Cooled charge air returns from the foot of a cooler, beside the radiator, to the left intake manifold of a V12 diesel. We need the rigid pipe for this line, 300 a year. The datum is the centre of the manifold stub's end, with x toward the cooler.

- The cooler's stub ends at x 750 mm, 260 mm further outboard and 1,095 mm lower. Both stubs are 100 mm across and parallel to x.
- Hoses 150 mm long with 100 mm bore join the pipe to the stubs. Each needs 30 mm of straight pipe and 30 mm of stub.
- The fan guard's flat face is at x 386 mm, 649 mm in radius. Its centre is 470 mm inboard and 250 mm lower.
- The fan shroud begins at x 530 mm, and its underside is 1,020 mm below the datum.
- Air pressure is about 3 bar, an estimate to be confirmed.
- The engine shakes, and the enclosure is warm.

Both stubs point along x, so the pipe can be a flat S: a level leg, a long drop and another level leg. The S lies in one plane, tilted 13 degrees from upright to gain the 260 mm outboard. A bender makes it from one S235 tube with two bends of 88 degrees.

The drop runs between x 270 and 310 mm. There the tube passes the fan guard's face with more than 40 mm to spare. The lower leg then goes under the shroud with 25 mm free, or 23 mm at the bead on its end.

The ends are at x 90 and 660 mm, so each hose laps 30 mm on pipe and stub. A bend radius of 150 mm leaves 35 mm straight at the manifold end, just enough for that lap; a larger radius would run into the hose.

The tube is 100 mm outside to match the stubs. Its 4 mm wall is there for the tight bends, since air at 3 bar stresses it to only 0.3 x 92 / (2 x 4) = 3.5 MPa.

The same air pushes each hose off the pipe with 0.3 x 3.14 x 100² / 4 = 2,360 N, and on a plain end only the friction under the hose clip would resist it while the engine shakes. So each end has a bead all round, 2 mm high and 5 mm wide, within the first 6 mm. It is a run of weld, dressed smooth, and the clip sits behind it on the other 24 mm of the lap. The hoses are pushed off the stubs just as hard, so the designers of the manifold and the cooler are asked for the same bead there.

CAD program (OpenSCAD, mm):

```openscad
// Return pipe left. The origin is the centre of the pipe's manifold end,
// at x 90 mm from the brief's datum; y points outboard and z up.

$fn = 192;

FLY_X = 3340;
SHAFT_Z = 1490;
CHARGE_Y = 470;
COLD_Z = 820;
CHARGE_END_X = 1450;
PIPE_D = 100;
PIPE_WALL = 4;
PIPE_BEND = 150;
LOW_STUB_Y = 730;
LOW_STUB_Z = 1215;
STUB_X = 5540;
HOSE_L = 150;
HOSE_LAP = 30;
BEAD_IN = 1;  // from the pipe's end
BEAD_W = 5;
BEAD_H = 2;

PIPE_START_X = FLY_X + CHARGE_END_X + HOSE_L - 2 * HOSE_LAP;
PIPE_END_X = STUB_X - HOSE_L + 2 * HOSE_LAP;

// The route lies in one plane through the x axis, tilted about it.
side_step = LOW_STUB_Y - CHARGE_Y;
rise = LOW_STUB_Z - (SHAFT_Z + COLD_Z);
offset_y = norm([side_step, rise]);
tilt = atan2(rise, side_step);

route = [
    [0, 0],
    [5060 - PIPE_START_X, 0],
    [5100 - PIPE_START_X, offset_y],
    [PIPE_END_X - PIPE_START_X, offset_y]
];
d = PIPE_D;
bend = PIPE_BEND;
bore = PIPE_D - 2 * PIPE_WALL;

// A tube along an S-shaped route in the XY plane that starts and ends along +x,
// with a bead round each end to hold the hose.
module pipe(route, d, bend, bore) {
    leg = route[2] - route[1];
    turn = atan2(leg[1], leg[0]);
    tangent = bend * tan(turn / 2);
    steps = ceil($fn * turn / 360);
    c1 = route[1] + [-tangent, bend];
    c2 = route[2] + [tangent, -bend];

    // Each station is a centre point, a heading and the bead's height there.
    stations = concat(
        [[route[0], 0, 0]],
        [for (a = [0:15:180])
            [route[0] + [BEAD_IN + BEAD_W * (1 - cos(a)) / 2, 0], 0, BEAD_H * sin(a)]],
        [for (i = [0:steps]) let (h = turn * i / steps)
            [c1 + bend * [sin(h), -cos(h)], h, 0]],
        [for (i = [0:steps]) let (h = turn * (1 - i / steps))
            [c2 + bend * [-sin(h), cos(h)], h, 0]],
        [for (a = [0:15:180])
            [route[3] - [BEAD_IN + BEAD_W * (1 + cos(a)) / 2, 0], 0, BEAD_H * sin(a)]],
        [[route[3], 0, 0]]
    );
    n = len(stations);

    function ring(s, r) = [
        for (j = [0:$fn - 1]) let (u = 360 * j / $fn)
            [s[0][0] - r * cos(u) * sin(s[1]),
             s[0][1] + r * cos(u) * cos(s[1]),
             r * sin(u)]
    ];

    // Out along the outside, back through the bore.
    rings = concat(
        [for (i = [0:n - 1]) ring(stations[i], d / 2 + stations[i][2])],
        [for (i = [n - 1:-1:0]) ring(stations[i], bore / 2)]
    );

    polyhedron(
        points = [for (r = rings) for (p = r) p],
        faces = [
            for (i = [0:2 * n - 1]) for (j = [0:$fn - 1])
                let (a = i * $fn, b = ((i + 1) % (2 * n)) * $fn, k = (j + 1) % $fn)
                    [a + j, b + j, b + k, a + k]
        ],
        convexity = 6
    );
}

rotate([tilt, 0, 0])
    pipe(route, d, bend, bore);
```
